Small pinion wanted for a servo's gear train, running on a fixed, greased steel pin of 0.99 mm.

It lives between two thrust faces 4.85 mm apart and should float 0.2 mm. Call the lower thrust face zero. An aluminium wheel drives it through a toothed hole that lies between 0.4 and 1.65; the floors of that hole are 3.19 mm apart across the centre. From 2.05 to 4.45 it meshes with a 40-tooth wheel, module 0.3, 25 degrees, shift -0.35, on an axis 7.5 mm away. The reduction there is 4.

At stall it passes 0.09 N m, and it turns at 750 rpm unloaded. Weight counts, as does play on the pin. We build 5,000 servos a year with one in each.

The ratio makes it 10 teeth. A positive shift of 0.35 thickens their roots, which have to carry 0.09 / 0.0015 = 60 N.

It is turned from aluminium 7075 and hobbed along its whole length, which is possible because no wheel stands in the hob's way. The lower 1.55 mm is turned down to 3.2 mm diameter, and these shortened teeth press into the wheel's hole. The step to the full 3.71 mm tips sets how deep it goes. The length of 4.65 mm gives the 0.2 mm of float.

Bare aluminium would wear on a steel pin, so the piece is hard anodised all over, bore included. The bore is reamed to 1.03 mm. The coat builds up about 0.0125 mm on each side and brings it to 1.005 mm, for 0.015 mm of play. Some 0.7 mm of metal remains between bore and tooth roots.

The model, in CadQuery:

```python
"""Second pinion; origin at its lower end, which in mid-float stands 0.1 above the lower thrust face, the brief's zero."""

import math
import cadquery as cq


class Gear:
    """Involute spur teeth. thinning: taken off each tooth for backlash and coat; topping: taken off the tips."""

    def __init__(self, module, teeth, pressure_angle, shift, thinning, topping=0):
        self.module = module
        self.teeth = teeth
        self.pressure_angle = pressure_angle
        self.shift = shift
        self.thinning = thinning
        self.topping = topping

    @property
    def pitch_r(self):
        return self.module * self.teeth / 2

    @property
    def base_r(self):
        return self.pitch_r * math.cos(math.radians(self.pressure_angle))

    @property
    def running_r(self):
        return self.pitch_r + self.module * self.shift

    @property
    def tip_r(self):
        return self.running_r + self.module - self.topping

    @property
    def root_r(self):
        return self.running_r - 1.25 * self.module

    def half_tooth(self, r):
        """Half the angle that a tooth spans at radius r."""
        alpha, at_r = math.radians(self.pressure_angle), math.acos(min(self.base_r / r, 1))
        thickness = self.module * (math.pi / 2 + 2 * self.shift * math.tan(alpha)) - self.thinning
        return math.degrees(thickness / (2 * self.pitch_r) + math.tan(alpha) - alpha - math.tan(at_r) + at_r)


PINION_2 = Gear(0.3, 10, 25, 0.35, 0.045, 0.05)
UPPER_BEARING_Z = 22.7
DECK_TOP = 12.9
THRUST_H = 0.2
TOWER_TOP = 17.5
END_PLAY, END_FLOAT, OUTPUT_FLOAT, PASSING = 0.05, 0.2, 0.15, 0.2
WHEEL_1_T = 1.3
WHEEL_3_T = 2.4
COLLAR_T = 0.3
GEAR_1_Z = DECK_TOP + THRUST_H + END_PLAY
WHEEL_2_Z = GEAR_1_Z + WHEEL_1_T + END_FLOAT + PASSING + END_PLAY
PINION_2_Z = TOWER_TOP + END_FLOAT / 2
WHEEL_3_Z = UPPER_BEARING_Z - OUTPUT_FLOAT - COLLAR_T - PASSING - END_FLOAT / 2 - WHEEL_3_T
PINION_TOP = 22.25
HAT_H = WHEEL_3_Z - END_FLOAT - PASSING - WHEEL_2_Z
STUB_2 = (2.6, 3.2, 0.01, 0.04)
BREAK = 0.1  # chamfer on small turned edges
SECOND_BORE = 1
COAT_ROOM = 0.03  # the bore is reamed this much larger, and the hard coat takes up 0.025 of it


def polar(r, angle):
    return r * math.cos(math.radians(angle)), r * math.sin(math.radians(angle))


def tooth_gaps(gear, length):
    """All the gaps of a gear, with a tooth on +x."""
    half_pitch = 180 / gear.teeth
    foot, top = max(gear.base_r, gear.root_r + 0.25 * gear.module), gear.tip_r + 0.01
    radii = [foot + (top - foot) * (k / 4) ** 1.5 for k in range(5)]
    flank = [polar(r, half_pitch - gear.half_tooth(r)) for r in radii]
    lower = [(x, -y) for x, y in flank]
    gap = (
        cq.Workplane("XY")
        .moveTo(*lower[0])
        .spline(lower[1:], includeCurrent=True)
        .lineTo(top + gear.module, 0)
        .lineTo(*flank[-1])
        .spline(flank[-2::-1], includeCurrent=True)
        .threePointArc((gear.root_r, 0), lower[0])
        .close()
        .extrude(length)
        .val()
    )
    return (
        cq.Workplane("XY")
        .polarArray(0, half_pitch, 360, gear.teeth)
        .eachpoint(lambda loc: gap.moved(loc))
    )


def pinion_profile(gear, stub, stub_l, length):
    """Outside of a pinion's blank, from the shortened end that enters the wheel."""
    return [
        (stub[1] / 2 - BREAK, 0),
        (stub[1] / 2, BREAK),
        (stub[1] / 2, stub_l),
        (gear.tip_r, stub_l),
        (gear.tip_r, length - BREAK),
        (gear.tip_r - BREAK, length),
    ]


def pinion(gear, stub, stub_l, length, bore_d):
    bore_r = bore_d / 2
    bore = [(bore_r + BREAK, length), (bore_r, length - BREAK), (bore_r, BREAK), (bore_r + BREAK, 0)]
    return (
        cq.Workplane("XZ")
        .polyline([*pinion_profile(gear, stub, stub_l, length), *bore])
        .close()
        .revolve(360, (0, 0, 0), (0, 1, 0))
        .cut(tooth_gaps(gear, length))
    )


PINION_2_SIZES = (PINION_2, STUB_2, WHEEL_2_Z + HAT_H - PINION_2_Z, PINION_TOP - PINION_2_Z, SECOND_BORE + COAT_ROOM)

result = pinion(*PINION_2_SIZES)
```
